This gear turns the horn of a steering servo; heights are from the servo's base. An 8-tooth pinion, module 0.6, 20 degree pressure angle, 6.2 mm over the tips, drives it at 8.7 mm centres between 21.05 and 25.2, with a reduction of 2.63. The pinion's own 11.25 mm wheel turns over this gear, from 25.2 to 27.75. It runs on a nylon journal, 3.94 mm wide, that rises from a wider shoulder at 18.8 and ends at 21.9, and in a 5 mm nylon bore from 28 to 30.5. A potentiometer's 2 mm shaft, flatted to 1.5 mm, comes up through the journal to 26.5 and must follow without lost motion. Above the bore a horn pushes on from 30.9 to 34, held by a 2 mm thread-forming screw whose tip reaches 29.2. Fixed lugs above 25.2, outside 3.2 mm radius, have faces half a turn apart, leave the half away from the pinion free, and must limit travel to 140 degrees. The horn brings 0.41 N m and a 30 N side pull at height 39.6. It works in damp air, and we make 200,000 a year.

Wheel, shaft, sensor drive and stop are one moulding, so their angles can't shift. Glass-filled PBT takes the load, hardly swells in damp air, and runs well on nylon bearings.

The wheel has 21 teeth. Above the bearing, the 4.3 mm root of a 20-tooth spline is the weakest section: 414 / 15.2 = 27 MPa in torsion and 30 × 9 / 7.6 = 35.5 MPa in bending.

The upper journal is 4.94 mm and the lower bore 4.0 mm, each with 0.06 mm of play. A groove between hub and rim keeps the walls even.

The slot for the potentiometer is 0.2 mm wider than its shaft. Three small ribs cross that gap and bite on the shaft, so the shaft follows without lost motion while the bearings take the side load.

The lug faces leave 180 degrees, so a nub 40 degrees wide gives the 140. The screw gets a 1.7 mm pilot, which ends 1.2 mm above the slot.

The model, in build123d:

```python
"""Output gear. The underside of the wheel is at z = 0."""

from collections import namedtuple
from math import acos, cos, degrees, pi, radians, sin, tan
from build123d import *

LID_Z = 29
DRAFT = 0.6
LEAD_IN = 0.3
INSIDE_R = 0.4
LID_T = 1
CEILING_Z = LID_Z - LID_T
MOTOR_L = 15
MOTOR_REAR_Z = 1.4
Stage = namedtuple("Stage", "module pinion wheel centres face shift pinion_tip_d wheel_tip_d backlash")
STAGE_1 = Stage(0.3, 7, 38, 6.8, 0.8, 0.5, 2.9, 11.85, 0.03)
STAGE_2 = Stage(0.25, 11, 47, 7.2, 1.9, 0.25, 3.4, 11.95, 0.025)
STAGE_4 = Stage(0.6, 8, 21, 8.7, 3.7, 0.15, 6.2, 13.25, 0.04)
PRESSURE_ANGLE, TIP_CLEARANCE, ROOT_RISE = 20, 0.25, 0.5  # the last two in modules
FACE_ROOM = 0.25
END_PLAY = 0.2  # in all on each shaft
WHEEL_GAP = 0.45  # between wheels that overlap; end play and rocking leave 0.1 of it
PIN_LEAD_IN = 0.2
DECK_T = 0.8
UNDER_DECK_Z = MOTOR_REAR_Z + MOTOR_L
DECK_Z = UNDER_DECK_Z + DECK_T
GEAR_1_Z = DECK_Z + FACE_ROOM
GEAR_2_Z = GEAR_1_Z + STAGE_1.face + WHEEL_GAP
GEAR_3_Z = GEAR_2_Z + STAGE_2.face + WHEEL_GAP
WHEEL_3_Z = GEAR_3_Z + STAGE_4.face + WHEEL_GAP
OUTPUT_Z, OUTPUT_FOOT_Z, OUTPUT_FOOT_D = 20.8, 19.2, 6.4
OUTPUT_FACE = WHEEL_3_Z - WHEEL_GAP - OUTPUT_Z
OUTPUT_HUB_D, OUTPUT_RIM_D, OUTPUT_WEB = 5.6, 7.8, 1.8
UPPER_BORE_D = 5
LOWER_BORE_D = 4
JOURNAL_PLAY = 0.06
TOWER_Z = 21.9
SPLINE_TEETH = 20
SPLINE_D = 4.85
SPLINE_ROOT_D = 4.3
SPLINE_Z = (30.6, 34)
NUB_ANGLE, NUB_R, NUB_Z = 40, 5.3, 27.6
SLOT_Z, SLOT_PLAY, SHAFT_ROOM_D = (24.3, 27.2), 0.2, 2.6  # the potentiometer's shaft floats along its flat
CRUSH_D, CRUSH, CRUSH_PITCH = 0.5, 0.05, 1.1  # three ribs in the slot bite on that shaft, so that it has no lost motion
HORN_Z = 30.9
HUB_H = 4.3
FLANGED_D = 2
FLANGED_L = 6
HORN_PILOT_D = 1.7
PILOT_ROOM = 0.8  # under the screw's tip
POT_SHAFT_D = 2
POT_SHAFT_AF = 1.5
UP = (Align.CENTER, Align.CENTER, Align.MIN)
DOWN = (Align.CENTER, Align.CENTER, Align.MAX)


def level(z):
    return Plane.XY.offset(z)


def lean(height, angle=DRAFT):
    return height * tan(radians(angle))


def polar(r, angle):
    return r * cos(radians(angle)), r * sin(radians(angle))


def involute(angle):
    return tan(angle) - angle


def teeth(z, module, count, shift, tip_d, root_d, backlash=0.0):
    """Involute spur teeth with round roots, the first one on +X."""
    alpha = radians(PRESSURE_ANGLE)
    base, root, tip = module * count / 2 * cos(alpha), root_d / 2, tip_d / 2
    at_base = (pi / 2 + 2 * shift * tan(alpha) - backlash / module) / count + involute(alpha)
    foot = max(base, root + ROOT_RISE * module)
    radii = (foot, foot + 0.45 * (tip - foot), tip)
    flank = [(r, degrees(at_base - involute(acos(base / r)))) for r in radii]
    step, foot_angle = 360 / count, flank[0][1]
    with BuildSketch(level(z)) as gear:
        with BuildLine():
            for k in range(count):
                mid = k * step
                rise = [polar(r, mid - a) for r, a in flank]
                fall = [polar(r, mid + a) for r, a in flank]
                ThreePointArc(*rise)
                Line(rise[-1], fall[-1])
                ThreePointArc(*fall)
                ThreePointArc(fall[0], polar(root, mid + step / 2), polar(foot, mid + step - foot_angle))
        make_face()
    return gear.sketch


def root_d(stage, mate_tip_d):
    return 2 * (stage.centres - TIP_CLEARANCE * stage.module) - mate_tip_d


def wheel_teeth(z, stage):
    """The wheel takes the shift that the centres leave, and all the backlash."""
    alpha, count = radians(PRESSURE_ANGLE), stage.pinion + stage.wheel
    working = acos(stage.module * count / 2 * cos(alpha) / stage.centres)
    shift = count * (involute(working) - involute(alpha)) / (2 * tan(alpha)) - stage.shift
    return teeth(z, stage.module, stage.wheel, shift, stage.wheel_tip_d, root_d(stage, stage.pinion_tip_d), stage.backlash)


def spline(z, less=0.0):
    step = 360 / SPLINE_TEETH
    tooth = ((SPLINE_ROOT_D, -0.38), (SPLINE_D, -0.12), (SPLINE_D, 0.12), (SPLINE_ROOT_D, 0.38))
    with BuildSketch(level(z)) as serration:
        Polygon(*[polar((d - less) / 2, (k + a) * step) for k in range(SPLINE_TEETH) for d, a in tooth], align=None)
    return serration.sketch


def sector(z, x, inner, outer, start, end):
    with BuildSketch(level(z)) as wedge:
        with Locations((x, 0)):
            Polygon(polar(inner, start), polar(outer, start), polar(outer, end), polar(inner, end), align=None)
    return wedge.sketch


def flatted_shaft(z, play=0.0):
    with BuildSketch(level(z)) as section:
        Circle((POT_SHAFT_D + play) / 2)
        with Locations((POT_SHAFT_AF - POT_SHAFT_D / 2 + play / 2, 0)):
            Rectangle(POT_SHAFT_D, 2 * POT_SHAFT_D, align=(Align.MIN, Align.CENTER), mode=Mode.SUBTRACT)
    return section.sketch


hub_h, journal_h, top = CEILING_Z - END_PLAY / 2 - OUTPUT_Z, SPLINE_Z[0] - OUTPUT_Z, SPLINE_Z[1] - OUTPUT_Z
foot_h, bore_z = OUTPUT_Z - OUTPUT_FOOT_Z, TOWER_Z + END_PLAY / 2 - OUTPUT_Z
slot_z, slot_h = SLOT_Z[0] - OUTPUT_Z, SLOT_Z[1] - SLOT_Z[0]
with BuildPart() as gear:
    extrude(wheel_teeth(0, STAGE_4), amount=OUTPUT_FACE)
    with Locations((0, 0, OUTPUT_WEB)):
        Cylinder(OUTPUT_RIM_D / 2, OUTPUT_FACE, align=UP, mode=Mode.SUBTRACT)
    Cone(OUTPUT_HUB_D / 2 + lean(hub_h), OUTPUT_HUB_D / 2, hub_h, align=UP)
    fillet(gear.edges().filter_by_position(Axis.Z, OUTPUT_WEB, OUTPUT_WEB).filter_by(GeomType.CIRCLE), INSIDE_R)
    Cylinder((UPPER_BORE_D - JOURNAL_PLAY) / 2, journal_h, align=UP)
    extrude(spline(journal_h), amount=top - journal_h)
    with BuildSketch(Plane.XZ):
        with Locations((SPLINE_D / 2, top)):
            Rectangle(2 * LEAD_IN, 2 * LEAD_IN, rotation=45)
    revolve(axis=Axis.Z, mode=Mode.SUBTRACT)

    # Stop nub, opposite the mesh
    extrude(sector(OUTPUT_WEB, 0, OUTPUT_HUB_D / 2 - LEAD_IN, NUB_R, 180 - NUB_ANGLE / 2, 180 + NUB_ANGLE / 2), amount=NUB_Z - OUTPUT_Z - OUTPUT_WEB)

    # Foot with the lower bearing; its rim takes the gates, and stands clear of the journal's shoulder
    Cone(OUTPUT_FOOT_D / 2, OUTPUT_FOOT_D / 2 + lean(foot_h), foot_h, align=DOWN)
    with Locations((0, 0, -foot_h)):
        Cylinder(LOWER_BORE_D / 2, foot_h + bore_z, align=UP, mode=Mode.SUBTRACT)
        Cone(LOWER_BORE_D / 2 + PIN_LEAD_IN, LOWER_BORE_D / 2, PIN_LEAD_IN, align=UP, mode=Mode.SUBTRACT)

    # Ribbed slot for the potentiometer, pilot for the horn screw
    Cylinder(SHAFT_ROOM_D / 2, slot_z, align=UP, mode=Mode.SUBTRACT)
    with BuildSketch(level(slot_z)):
        add(flatted_shaft(0, SLOT_PLAY))
        on_flat, on_round = (r - CRUSH + CRUSH_D / 2 for r in (POT_SHAFT_AF - POT_SHAFT_D / 2, POT_SHAFT_D / 2))
        with Locations((on_flat, -CRUSH_PITCH / 2), (on_flat, CRUSH_PITCH / 2), (-on_round, 0)):
            Circle(CRUSH_D / 2, mode=Mode.SUBTRACT)
    extrude(amount=slot_h, mode=Mode.SUBTRACT)
    pilot_h = SPLINE_Z[1] - (HORN_Z + HUB_H - FLANGED_L) + PILOT_ROOM
    with Locations((0, 0, top)):
        Cone(HORN_PILOT_D / 2 - lean(pilot_h / 2), HORN_PILOT_D / 2 + lean(pilot_h / 2), pilot_h, align=DOWN, mode=Mode.SUBTRACT)
        Cone(HORN_PILOT_D / 2, FLANGED_D / 2, LEAD_IN, align=DOWN, mode=Mode.SUBTRACT)

result = gear.part
```
